Four AA cells, about 90 g together, sit in the underside of a toy handset. The door over them may open only with a tool, and its screws must stay in it when it comes off.
Measured from the middle of the cell box and up from the handset's outer face, the opening is 59.9 × 55.5 mm, and the cells' sides begin at height 1.75. Round it the case leaves a recess of 63.1 × 58.7 mm, crossed by a round-ended one of 83.5 × 9.5 mm, both 1.6 mm deep. At x = ±37 the recess deepens to 3.3 mm in a round pocket of 7 mm, with a threaded hole further up. The screws are 2 mm thick, with a head 3.8 mm across and 1.66 mm high, and a neck of 1.4 mm for 6.5 mm under it. Children drop the handset. Yearly need: 50,000.

Keeping the screws captive is the main point. I give each a plain 1.7 mm hole: the 1.4 mm neck turns freely in it, but the 2 mm thread can't drop back through. The screw has to be threaded in once, and then it stays.

The cells leave 1.75 mm, so the plate is 1.6 mm thick. It measures 62.7 × 58.3 mm and overlaps the case by about 1.4 mm all round, which holds its rim when a knock pushes the door in. Its middle bends the 0.15 mm to the cells under about 4 N, and then rests on them. Two ears reach out to the screws. The inside corners where they leave the plate are rounded to 0.5 mm, because sharp ones can start cracks when the handset is dropped and the cells strike the door. A sharp corner of the case would clear this radius by only 0.08 mm, so I ask the case's designer to round the four corners opposite to 0.5 mm too, which keeps the full 0.2 mm of play.

At each screw the plate dips into a cup 3.3 mm deep. The head sinks 1.8 mm, so it doesn't scratch a table, and 1.5 mm of plastic remains under it. The cups also locate the door in the case's pockets.

It is moulded in ABS with edges leaning 2 degrees, which releases it from the mould and lets it drop into the recess with 0.2 mm of play.

CAD program (CadQuery, mm):

```python
"""Battery door. The middle of the cell box lies at x = 0, y = -19; z counts up from the handset's outer face."""

import math
import cadquery as cq

DRAFT = 0.7
ROOT_R = 0.5
WELL = 6.6
WELL_BORE = 4.4
WELL_FLOOR = 1.5
CELL_BOX = (59.6, 55.2)
CELL_BOX_Y = -19
DOOR_THICK, DOOR_EAR, DOOR_CUP, DOOR_HOLE = 1.6, 37, 3.3, 1.7
DOOR_DRAFT = 2


def tan(degrees):
    return math.tan(math.radians(degrees))


def posts(d, tip, draft=DRAFT):
    """A round post or core pin along z at each ear, d across at its tip."""
    return (
        cq.Workplane("XY", origin=(0, CELL_BOX_Y, 0))
        .pushPoints([(-DOOR_EAR, 0), (DOOR_EAR, 0)])
        .circle(d / 2 + tip * tan(draft))
        .extrude(tip, taper=draft)
    )


# the plate and the ears are sized at their tips and widen towards z = 0
grow = DOOR_THICK * tan(DOOR_DRAFT)
outline = (
    cq.Sketch()
    .rect(CELL_BOX[0] + 3 + 2 * grow, CELL_BOX[1] + 3 + 2 * grow)
    .vertices()
    .fillet(2 + grow)
)
plate = (
    cq.Workplane("XY", origin=(0, CELL_BOX_Y, 0))
    .placeSketch(outline)
    .extrude(DOOR_THICK, taper=DOOR_DRAFT)
)
ears = (
    cq.Workplane("XY", origin=(0, CELL_BOX_Y, 0))
    .slot2D(2 * DOOR_EAR + 9 + 2 * grow, 9 + 2 * grow)
    .extrude(DOOR_THICK, taper=DOOR_DRAFT)
)
door = plate.union(ears)

# the inside corners where the ears leave the plate, which would start cracks if sharp
flank = CELL_BOX[0] / 2 + 1.5
door = (
    door.edges()
    .filter(lambda e: abs(abs(e.Center().x) - flank) < 0.1 and abs(e.Center().y - CELL_BOX_Y) < 6)
    .fillet(ROOT_R)
)
door = door.faces(">Z").edges().fillet(ROOT_R)

door = (
    door.union(posts(WELL, DOOR_CUP, DOOR_DRAFT))
    .cut(posts(WELL_BORE, DOOR_CUP - WELL_FLOOR))
    .cut(posts(DOOR_HOLE, DOOR_CUP, 0))
)

result = door
```
